Grease must stay in this suspension ball joint for the life of the car, and water, salt and grit must stay out, from -30 to +70 °C. Design the flexible cover between housing and stud.

Heights are from the ball's centre along the stud:
- Housing groove: 21.6 mm floor, from 3.6 to 7 mm. The wall below is 28 mm across; the nose above is 23.4 mm and ends at 8 mm.
- Stud groove: 12 mm floor, from 15 to 18.5 mm. The shoulder below is 13.6 mm across. The collar above is 15.7 mm, with two flats 13.85 mm apart, and the cover must pass over it. The groove's corners have a radius of 0.7 mm at the shoulder and 1.5 mm at the collar.
- Wire rings hold both ends. The large one is 27.2 mm inside and 2.8 mm high, the small one 13.8 mm and 1.9 mm.

The stud tilts 20 degrees every way in use, 25 at its stop, and spins inside the cover. There is 36 mm of room across. Yearly need: 100,000.

Chloroprene stands grease, weather and the cold asked for, and stretches easily from its 11.4 mm bore over the 15.7 mm collar. It is moulded on a mandrel and blown off it, which calls for a thin wall and a round fold.

Both beads seal by being too big for their grooves. The bores are 5% tight. The large bead is 4.3 mm high for a 3.4 mm groove, a squeeze of 21%; the small one is 3.95 mm for 3.5 mm, or 11%, which still lets the stud slip round.

Each bead has a seat for its ring, with an edge on either side so that the wire cannot walk off.

Between the beads runs a 1 mm wall with a single fold, 32.4 mm across. It tucks in above the large ring, which gains length without more diameter. By estimate it reaches 20 degrees with slack and is slightly stretched at 25, which a tilting test must confirm.

CAD program (FreeCAD, mm):

```python
"""Boot."""

import math

import FreeCAD as App
import Part
from FreeCAD import Vector

RIDGE_D = 13.6
RIDGE_TOP = 15
RIDGE_R = 0.7
WAIST_D, WAIST_R = 12, 1.5  # the stud's groove for the small bead: its floor, and the radius under the collar
COLLAR_AF = 13.85
COLLAR_Z = 18.5
BODY_TOP = 3.6
GROOVE_TOP = 7
NOSE_D = 23.4
EDGE = 0.3
BOOT_D, FOLD_Z, FOLD_R, FOLD_END = 32.4, 10.2, 1.6, 50
BOOT_WALL, TUCK_R = 1, 0.45  # the wall tucks in behind the large ring, which gives it the length for the full tilt
BIG_BORE_D, SMALL_BORE_D = 20.5, 11.4  # the beads are moulded 5% tighter than their grooves
NIP = 0.45  # and this much too long at each steel wall that squeezes them
BIG_LIP_D, BIG_BEAD_D, BIG_WIRE, BIG_Z = 29.2, 27.4, 0.9, 4.5
SMALL_LIP_D, SMALL_BEAD_D, SMALL_WIRE, SMALL_Z = 14.5, 14, 0.6, 15.9
TURNS = 2
COIL_GAP = 0.05


def coil_height(wire):
    return TURNS * (wire + COIL_GAP) + wire


def on_arc(center, radius, angle):
    a = math.radians(angle)
    return Vector(center[0] + radius * math.cos(a), 0, center[1] + radius * math.sin(a))


def arc(center, radius, start, end):
    points = [on_arc(center, radius, angle) for angle in (start, (start + end) / 2, end)]
    return Part.Arc(*points).toShape()


def tangent_arc(start, angle, end):
    """Arc from start, where it heads at this angle, to end."""
    chord = end - start
    turn = math.atan2(chord.z, chord.x) - math.radians(angle)
    middle = (start + end) * 0.5 + Vector(chord.z, 0, -chord.x) * (math.tan(turn / 2) / 2)
    return Part.Arc(start, middle, end).toShape()


def polyline(points):
    return Part.makePolygon([Vector(x, 0, z) for x, z in points])


def revolved(parts):
    return Part.Face(Part.Wire(parts)).revolve(Vector(0, 0, 0), Vector(0, 0, 1), 360)


def boot_wall(depth, tuck_start, end):
    """Tuck, fold and dome, at this depth below the boot's outer face, from the large bead to end at the small one."""
    tuck_r, fold_r = TUCK_R + depth, FOLD_R - depth
    tuck = (NOSE_D / 2 + BOOT_WALL + TUCK_R, FOLD_Z - FOLD_R - TUCK_R)
    fold = (BOOT_D / 2 - FOLD_R, FOLD_Z)
    return [
        arc(tuck, tuck_r, tuck_start, 90),
        Part.LineSegment(on_arc(tuck, tuck_r, 90), on_arc(fold, fold_r, -90)).toShape(),
        arc(fold, fold_r, -90, FOLD_END),
        tangent_arc(on_arc(fold, fold_r, FOLD_END), FOLD_END + 90, Vector(end[0], 0, end[1])),
    ]


def boot_outside():
    big_top, small_top, bead_top = BIG_Z + coil_height(BIG_WIRE), SMALL_Z + coil_height(SMALL_WIRE), FOLD_Z - FOLD_R - 2 * TUCK_R
    shelf, rib_r = (SMALL_BEAD_D / 2 + SMALL_WIRE, SMALL_Z), (BIG_BEAD_D + BIG_WIRE) / 2
    lip_x = BIG_LIP_D / 2 - EDGE
    return revolved(
        boot_wall(0, 270, shelf)
        + [
            polyline([
                shelf,
                (SMALL_BEAD_D / 2, SMALL_Z),
                (SMALL_BEAD_D / 2, small_top),
                (SMALL_LIP_D / 2, small_top),
                (SMALL_LIP_D / 2, COLLAR_Z),
                (COLLAR_AF / 2, COLLAR_Z + NIP),
                (0, COLLAR_Z + NIP),
                (0, BODY_TOP - NIP),
                (BIG_BEAD_D / 2 - NIP, BODY_TOP - NIP),
                (BIG_BEAD_D / 2, BODY_TOP),
                (lip_x, BODY_TOP),
            ]),
            arc((lip_x, BODY_TOP + EDGE), EDGE, -90, 0),
            polyline([(BIG_LIP_D / 2, BODY_TOP + EDGE), (BIG_LIP_D / 2, BIG_Z - EDGE)]),
            arc((lip_x, BIG_Z - EDGE), EDGE, 0, 90),
            polyline([
                (lip_x, BIG_Z),
                (BIG_BEAD_D / 2, BIG_Z),
                (BIG_BEAD_D / 2, big_top),
                (rib_r, big_top),
                (rib_r, bead_top),
                (NOSE_D / 2 + BOOT_WALL + TUCK_R, bead_top),
            ]),
        ]
    )


def boot_inside():
    """The room in the boot, which the mould's core forms."""
    big, small, ledge = BIG_BORE_D / 2, SMALL_BORE_D / 2, (RIDGE_D / 2, RIDGE_TOP)
    return revolved(
        boot_wall(BOOT_WALL, 180, ledge)
        + [
            polyline([
                ledge,
                (WAIST_D / 2 + EDGE, RIDGE_TOP),
                (small, RIDGE_TOP + RIDGE_R),
                (small, COLLAR_Z + NIP - WAIST_R),
                (COLLAR_AF / 2 - EDGE, COLLAR_Z + NIP),
                (0, COLLAR_Z + NIP),
                (0, BODY_TOP - NIP),
                (big, BODY_TOP - NIP),
                (big, GROOVE_TOP + NIP),
                (NOSE_D / 2, GROOVE_TOP + NIP),
                (NOSE_D / 2, FOLD_Z - FOLD_R - TUCK_R),
            ]),
        ]
    )


result = boot_outside().cut(boot_inside()).removeSplitter()
Part.show(result)
```
